This part turns on a robot arm's base about vertical axis 1 and carries the shoulder, horizontal axis 2, 200 mm forward and 405 mm above the floor. Each axis has a reducer (160 mm pilot, 189 mm flange, 16 M8 on 175 mm) and, in line with it across a sealed grease room, a servo motor whose 40 mm gear hub reaches through: on axis 1 the motor (110 mm pilot, M8 on 145 mm) stands at 250 mm height above the reducer's seat at 110 mm; on axis 2 the motor (130 mm pilot, M10 on 165 mm) sits 55 mm to one side of the middle plane, the reducer's seat 85 mm to the other. The base's drum, 440 mm across at its foot and 431 mm at its rim, ends at 225 mm height and holds a harness that must be reached from above and led to both motors; a buffer at 236 mm radius ends the turn. The lower arm on axis 2 swings from 70° back to 130° forward of upright; 1° beyond each end a stud on it, 118 mm from the axis, meets a 30 mm buffer that screws into this part by an M8 thread. Peak torque is 1,960 N m per axis, protection IP54, volume 400 a year.

Two drives at right angles, their grease rooms and a cable way call for a cored casting. Ductile iron gives stiffness cheaply, and this low and near the axis its weight costs hardly any joint torque. At 400 a year sand moulds pay; disc, hub and cup get 1.2° of draft.

A disc 436 mm across covers the drum with a 2 mm gap for a lip seal. Below it hangs the hub for reducer 1; above it a cup with a wall of nearly 10 mm surrounds motor 1. A hollow neck with 9 mm side walls carries the shoulder barrel and leads cables up to two side fittings. A window in the disc opens the harness room.

Each motor stands on a 26 mm wall that holds its pilot, a 62 mm shaft seal and a 52 mm passage. The passage is bored with the reducer's seat, and the motor's pilot is then located on it, so both sides line up. A lug 56 mm wide reaches out to 250 mm radius to meet the buffer.

The model, in CadQuery:

```python
"""Turret."""

import math
import cadquery as cq

SHOULDER_OFFSET = 200
SHOULDER_HEIGHT = 405
LEAD = 0.5  # lead-in chamfer
DRAFT = 1.2
BLEND = 5  # inside corners of the castings
PITCH = {6: 1, 8: 1.25, 10: 1.5}
CLIP_REACH = 9


def polar(r, a):
    return r * math.cos(math.radians(a)), r * math.sin(math.radians(a))


def leaning(r, length):
    """A radius after this length of draft."""
    return r - abs(length) * math.tan(math.radians(DRAFT))


def ring(circle, count, first=0):
    return [polar(circle / 2, first + 360 * k / count) for k in range(count)]


def shifted(plane, z):
    """The plane z along this one's normal."""
    return cq.Plane(plane.toWorldCoords((0, 0, z)), plane.xDir, plane.zDir)


def back(plane, z=0):
    """The plane z along this one's normal, looking the other way."""
    return cq.Plane(plane.toWorldCoords((0, 0, z)), plane.xDir, plane.zDir * -1)


def radial(axis, r, angle, z):
    """The plane that touches a cylinder about the axis, looking outward."""
    at = axis.toWorldCoords((*polar(r, angle), z))
    return cq.Plane(at, axis.zDir, at - axis.toWorldCoords((0, 0, z)))


ARM_BACK, ARM_FORWARD = 70, 130  # from upright
OVERRUN = 1
ARM_STRIKER = (30, 24)
ARM_BUFFER = (30, 30)
BUFFER_STUD = (8, 10)
ARM_LUG_FACE = ARM_STRIKER[1] / 2 + ARM_BUFFER[1]

MOTOR_1_PILOT, MOTOR_1_POINTS = 110, ring(145, 4, 45)  # 1.5 kW, 7.2 N m
MOTOR_2_PILOT, MOTOR_2_POINTS = 130, ring(165, 4, 45)  # 2 kW, 9.5 N m
PILOT_HEIGHT = 3

# Cycloidal reducer of axes 1 and 2; z runs from the motor's flange to the output face
BIG_FLANGE_D, BIG_PILOT = 189, 160
BIG_SPIGOT_Z, BIG_SEAT_Z, BIG_FLANGE_Z = 114, 140, 160
BIG_CASE_POINTS = ring(175, 16, 11.25)
SEAL_D, SEAL_WIDTH, SEAL_Z = 62, 8, 8  # lip seal 40 x 62 x 8
MOTOR_WALL, PASSAGE_D = 26, 52  # the passage for the input gear is the datum bore of both seats
AXIS_1 = cq.Plane((0, 0, 250), (1, 0, 0), (0, 0, -1))  # motor 1's flange
LUG_R, LUG_WIDTH, LUG_TOP = 250, 56, 243
MARK_ANGLE, MARK_WIDTH = 11, 6
LOOP_D = 22  # each sleeve, over a 20 mm bundle of four cables
LOOP_RADII = (154, 184)
LOOP_CLIPS, LOOP_PAD = (-66, -54), 6  # each sleeve's clips, and the pads for them under the disc
LOOP_SCREW_RADII = [r - LOOP_D / 2 - CLIP_REACH for r in LOOP_RADII]
POST_D = 18
DISC_R, DISC_UNDER, DISC_TOP = 218, 227, 237
CUP_R, CUP_WALL, CUP_TOP, CUP_SLOPE, CUP_RIM_Z = 120, 9, 440, 43, 368  # CUP_RIM_Z: the slanted rim above axis 1
HUB_R, HUB_ROOM_R, HUB_UNDER = 101, 86, AXIS_1.origin.z - BIG_FLANGE_Z  # HUB_R: at its lower end
BARREL_R, BARREL_NEAR, BARREL_FAR = 100, -46, 105
BARREL_ROOM_R = 90
MOTOR_PAD, MOTOR_PAD_CORNER = 154, 24
NECK_NEAR, NECK_FAR, NECK_WALL = -45, 80, 9
NECK = [(-256, 330), (-176, 258, 25), (-176, DISC_UNDER + 2), (-80, DISC_UNDER + 2), (-80, 400), (-200, 400)]
NECK_ROOM = [(-205, 296, 1), (-167, 262, 20), (-167, DISC_UNDER - 10), (-123, DISC_UNDER - 10), (-123, 332, 4), (-163, 305, 60)]
HATCH_WINDOW = (112, 140, 195)  # front edge, inner and outer radius
AXIS_2 = cq.Plane((-SHOULDER_OFFSET, -55, SHOULDER_HEIGHT), (1, 0, 0), (0, 1, 0))  # motor 2's flange
STOP_R, STOP_ANGLES, STOP_Y = 118, (8, -33), 98  # STOP_ANGLES: from the arm's middle line, toward the rear
STOP_LUG, STOP_LUG_Y = (62, 32), (72, 113)
CUP_NOTCH, CUP_NOTCH_Y = (-110, 20, 358), 76  # from x, to x and floor: the striker and the arm pass the cup here at full stroke
ARM_STOPS = [(ARM_BACK - 90 + STOP_ANGLES[0] + OVERRUN, 1), (270 - ARM_FORWARD + STOP_ANGLES[1] - OVERRUN, -1)]  # below the rearward level; way
HATCH_POINTS = [  # on its outer edge, its inner edge and its ends
    *[polar(204, 19.5 * k) for k in range(-3, 4)], *[polar(132, 23 * k) for k in (-1.5, -0.5, 0.5, 1.5)], (101, 112), (101, -112),
]
LOOP_POINTS = [polar(r, angle) for r, angle in zip(LOOP_SCREW_RADII, LOOP_CLIPS)]
HUB_CLIPS = [(-5, 206), (55, 206), (115, 206)]


def hub_radius(z):
    return 2 * HUB_R - leaning(HUB_R, z - HUB_UNDER)


def across(y):
    """The plane square to axis 2 at this y."""
    return shifted(AXIS_2, y - AXIS_2.origin.y)


def shape(points):
    """A closed outline through (x, y) or (x, y, corner radius)."""
    outline = cq.Sketch().face(cq.Wire.makePolygon([cq.Vector(*p[:2]) for p in points], close=True))
    for x, y, radius in (p for p in points if len(p) > 2):
        outline = outline.reset().vertices(cq.selectors.NearestToPointSelector((x, y, 0))).fillet(radius)
    return outline.reset()


def rounded(width, height, radius):
    return cq.Sketch().rect(width, height).vertices().fillet(radius).reset()


def turn(profile, plane):
    """Revolves a closed profile of (radius, z) about the plane's normal."""
    half = cq.Plane(plane.origin, plane.xDir, plane.yDir * -1)
    return cq.Workplane(half).placeSketch(shape(profile)).revolve(360, (0, 0, 0), (0, 1, 0))


def slab(points, y0, y1):
    """An outline in x and z, from y0 to y1."""
    return cq.Workplane("XZ", origin=(0, y0, 0)).placeSketch(shape(points)).extrude(y0 - y1)


def round_bar(d, z0, z1, plane):
    return cq.Workplane(shifted(plane, z0)).circle(d / 2).extrude(z1 - z0)


def bore(face, steps, lead=LEAD):
    """A stepped bore under the origin of its face: (diameter, depth to its floor) for each step."""
    profile, top = [(0, 0)], 0
    for d, depth in steps:
        profile += [(d / 2 + lead, -top), (d / 2, -top - lead), (d / 2, -depth)]
        top = depth
    return turn([*profile, (0, -top)], face)


def motor_seat(axis, pilot):
    """Pilot recess, seal bore and shaft passage in the wall that a large motor stands on."""
    return bore(back(axis), [(pilot, PILOT_HEIGHT + 2), (SEAL_D, SEAL_Z + SEAL_WIDTH), (PASSAGE_D, MOTOR_WALL)])


def case_seat(axis):
    """Recess for a cycloidal reducer's flange, and the bore for its pilot, with a lead-in for the O-ring."""
    steps = [(BIG_FLANGE_D + 1, BIG_FLANGE_Z - BIG_SEAT_Z), (BIG_PILOT, BIG_FLANGE_Z - BIG_SPIGOT_Z)]
    return bore(shifted(axis, BIG_FLANGE_Z), steps, 2 * LEAD)


def drill(face, points, d, depth):
    """Like holes in one face."""
    return cq.Workplane(face).pushPoints(points).circle(d / 2).extrude(-depth)


def tap(face, points, size, depth):
    """Blind threads in one face, with their deeper core holes."""
    core = round(20 * (size - PITCH[size])) / 20
    return drill(face, points, size, depth).union(drill(face, points, core, depth + 3 * PITCH[size]))


def grease_port(axis, r, angle, z, wall):
    """Through a round cast wall of radius r, from just outside it."""
    return drill(radial(axis, r + 1, angle, z), [(0, 0)], 12, wall + 3)


def buffer_tap(axis, r, angle, way, z, lug_face):
    """In the lug whose buffer meets a striker that comes round to angle, turning this way."""
    turned = axis.location * cq.Location((0, 0, 0), (0, 0, 1), angle)
    face = cq.Plane(turned * cq.Location((r, way * lug_face, z), (1, 0, 0), way * 90))
    return tap(face, [(0, 0)], BUFFER_STUD[0], BUFFER_STUD[1] + 2)


def hub_tap(angle, z):
    """Square to the hub's drafted wall."""
    face = radial(cq.Plane.XY(), hub_radius(z), angle, z)
    return tap(cq.Plane(face.location * cq.Location((0, 0, 0), (0, 1, 0), -DRAFT)), [(0, 0)], 6, 7.5)


def notch(face, r, angle, length, depth):
    """Half of an axis's zero mark: a round-ended slot that runs into a face from its rim, r from the face's origin."""
    return (
        cq.Workplane(shifted(face, 1))
        .pushPoints([polar(r + MARK_WIDTH - length / 2, angle)])
        .slot2D(length + 2 * MARK_WIDTH, MARK_WIDTH, angle)
        .extrude(-depth - 1)
    )


def blend(part, near, radius):
    """Rounds the edge that lies nearest to a point."""
    point = cq.Vertex.makeVertex(*near)
    nearest = min(part.edges().vals(), key=lambda edge: edge.distance(point))
    return part.newObject([nearest]).fillet(radius)


def cup_slope():
    """All that lies above the slanted rim of motor 1's cup."""
    rise = math.tan(math.radians(CUP_SLOPE))
    outline = [
        (CUP_R + 5, CUP_RIM_Z - (CUP_R + 5) * rise), (CUP_R + 5, CUP_TOP + 10), ((CUP_RIM_Z - CUP_TOP - 10) / rise, CUP_TOP + 10),
    ]
    return slab(outline, -CUP_R - 5, CUP_R + 5)


def turret_skin():
    inner, floor = CUP_R - CUP_WALL, AXIS_1.origin.z
    # the disc, with the cup above it and the hub of axis 1 below
    skin = turn([
        (0, HUB_UNDER), (HUB_R, HUB_UNDER), (hub_radius(DISC_UNDER), DISC_UNDER, 5), (DISC_R, DISC_UNDER),
        (leaning(DISC_R, 9), DISC_TOP - 1), (DISC_R - 1.2, DISC_TOP), (CUP_R + 1, DISC_TOP, 3),
        (leaning(CUP_R + 1, CUP_TOP - DISC_TOP), CUP_TOP), (0, CUP_TOP),
    ], cq.Plane.XY())
    skin = skin.cut(cup_slope())
    stop_lug = (
        cq.Workplane("XY", origin=(25 - LUG_R, 0, DISC_UNDER))
        .placeSketch(rounded(50, LUG_WIDTH, 4))
        .extrude(LUG_TOP - DISC_UNDER, taper=DRAFT)
    )
    skin = skin.union(stop_lug).union(slab(NECK, NECK_NEAR, NECK_FAR))
    well = [(0, floor), (88, floor), (91, floor - 5), (inner, floor - 5, 5), (leaning(inner, CUP_TOP - floor), CUP_TOP + 1), (0, CUP_TOP + 1)]
    skin = skin.cut(turn(well, cq.Plane.XY()))  # for motor 1
    skin = skin.union(turn([(0, BARREL_NEAR), (BARREL_R, BARREL_NEAR, 6), (BARREL_R, BARREL_FAR), (0, BARREL_FAR)], across(0)))
    skin = skin.union(cq.Workplane(AXIS_2).placeSketch(rounded(MOTOR_PAD, MOTOR_PAD, MOTOR_PAD_CORNER)).extrude(20))
    skin = blend(skin, (-SHOULDER_OFFSET - MOTOR_PAD / 2, BARREL_NEAR, SHOULDER_HEIGHT), 3)
    skin = blend(skin, (NECK[1][0], 0, DISC_TOP), 8)
    skin = blend(skin, (-SHOULDER_OFFSET + 66, NECK_FAR, SHOULDER_HEIGHT - 75), BLEND)

    x0, x1, z = CUP_NOTCH
    way_in = slab([(x0, z), (x1, z), (x1, CUP_TOP + 5), (x0, CUP_TOP + 5)], CUP_NOTCH_Y, CUP_NOTCH_Y + CUP_R)
    skin = skin.cut(way_in.cut(round_bar(2 * BARREL_R + 2, 0, 2 * BARREL_FAR, AXIS_2)))

    motor_room = round_bar(2 * (inner - 14), floor, CUP_TOP, cq.Plane.XY())  # motor 1 passes
    for angle, way in ARM_STOPS:
        at = cq.Location((0, 0, 0), (0, 0, 1), angle) * cq.Location(
            (STOP_R + ARM_BUFFER[0] / 2 + 2 - STOP_LUG[0] / 2, way * (ARM_LUG_FACE + STOP_LUG[1] / 2), 0)
        )
        lug = (
            cq.Workplane(cq.Plane(across(STOP_LUG_Y[0]).location * at))
            .placeSketch(rounded(*STOP_LUG, 2))
            .extrude(STOP_LUG_Y[1] - STOP_LUG_Y[0])
        )
        skin = skin.union(lug.cut(motor_room))

    for x, y in LOOP_POINTS:  # pads for the loop's clips
        pad = cq.Solid.makeCone(POST_D / 2, POST_D / 2 + 1, LOOP_PAD + 1, cq.Vector(x, y, DISC_UNDER - LOOP_PAD))
        skin = skin.union(cq.Workplane(obj=pad))
    return skin.cut(round_bar(2 * BARREL_R + 6, 0, 20, across(BARREL_FAR)))


def segment(front, inner, outer, corner):
    """The part of a ring that lies behind x = front."""
    y_inner, y_outer = math.sqrt(inner**2 - front**2), math.sqrt(outer**2 - front**2)
    outline = (
        cq.Workplane("XY")
        .moveTo(front, -y_outer)
        .threePointArc((outer, 0), (front, y_outer))
        .lineTo(front, y_inner)
        .threePointArc((inner, 0), (front, -y_inner))
        .close()
    )
    return cq.Sketch().face(outline.val()).vertices().fillet(corner).reset()


def hatch_window(height, corner, angle):
    """The hatch's window, its walls leaning out by angle."""
    front, inner, outer = HATCH_WINDOW
    lean = height * math.tan(math.radians(angle))
    lower = segment(front, inner, outer, corner)
    upper = segment(front - lean, inner - lean, outer + lean, corner + lean)
    return (
        cq.Workplane("XY", origin=(0, 0, DISC_UNDER - 1))
        .placeSketch(lower, upper.moved(cq.Location((0, 0, height))))
        .loft(ruled=True)
    )


def turret_rooms():
    """The grease rooms of axes 1 and 2, the cable way in the neck and the hatch's window"""
    rooms = [
        turn([
            (0, MOTOR_WALL), (r, MOTOR_WALL, 8), (r, BIG_SPIGOT_Z - 14, 6),
            (BIG_PILOT / 2 - 3, BIG_SPIGOT_Z - 1), (0, BIG_SPIGOT_Z - 1),
        ], axis)
        for axis, r in ((AXIS_1, HUB_ROOM_R), (AXIS_2, BARREL_ROOM_R))
    ]
    neck = slab(NECK_ROOM, NECK_NEAR + NECK_WALL, NECK_FAR - NECK_WALL)
    return [*rooms, neck, hatch_window(16, 10, 2)]


DISC_FACE, DISC = cq.Plane.XY(origin=(0, 0, DISC_TOP)), DISC_TOP - DISC_UNDER
NECK_FACE = cq.Plane((0, NECK_NEAR, 0), (1, 0, 0), (0, -1, 0))
LOOP_FACE = back(cq.Plane.XY(), DISC_UNDER - LOOP_PAD)

cuts = [
    *turret_rooms(),
    motor_seat(AXIS_1, MOTOR_1_PILOT),
    motor_seat(AXIS_2, MOTOR_2_PILOT),
    case_seat(AXIS_1),
    case_seat(AXIS_2),
    *[round_bar(BIG_PILOT, BIG_SPIGOT_Z - 6, BIG_SPIGOT_Z, axis) for axis in (AXIS_1, AXIS_2)],
    tap(back(AXIS_1), MOTOR_1_POINTS, 8, 18),
    tap(back(AXIS_2), MOTOR_2_POINTS, 10, 16),
    *[tap(shifted(axis, BIG_SEAT_Z), BIG_CASE_POINTS, 8, 18) for axis in (AXIS_1, AXIS_2)],
    drill(DISC_FACE, HATCH_POINTS, 5, DISC),  # hatch screws
    drill(DISC_FACE, [(30, 165)], 32, DISC),  # trunk gland
    drill(NECK_FACE, [(-141, 303), (-143, 259)], 32, NECK_WALL),  # a motor's plug passes
    drill(back(AXIS_1), [(0, 76), (0, -76)], 12, MOTOR_WALL),  # well ports
    grease_port(AXIS_2, BARREL_R, -50, 75, BARREL_R - BARREL_ROOM_R),
    drill(radial(cq.Plane.XY(), CUP_R + 2, 90, AXIS_1.origin.z - 1.5), [(0, 0)], 6, 2 * CUP_WALL),  # well drain
    *[buffer_tap(AXIS_2, STOP_R, angle, way, STOP_Y - AXIS_2.origin.y, ARM_LUG_FACE) for angle, way in ARM_STOPS],
    *[hub_tap(angle, z) for angle, z in HUB_CLIPS],
    tap(LOOP_FACE, [(x, -y) for x, y in LOOP_POINTS], 6, 7.5),
    drill(DISC_FACE, [(-62, 180), (-30, 191)], 6, DISC),  # earth
    notch(DISC_FACE, DISC_R, MARK_ANGLE, 3, DISC),
    notch(across(BARREL_FAR), BARREL_R, 180, 9, 3),
]

turret = turret_skin()
for tool in cuts:
    turret = turret.cut(tool)

result = turret
```
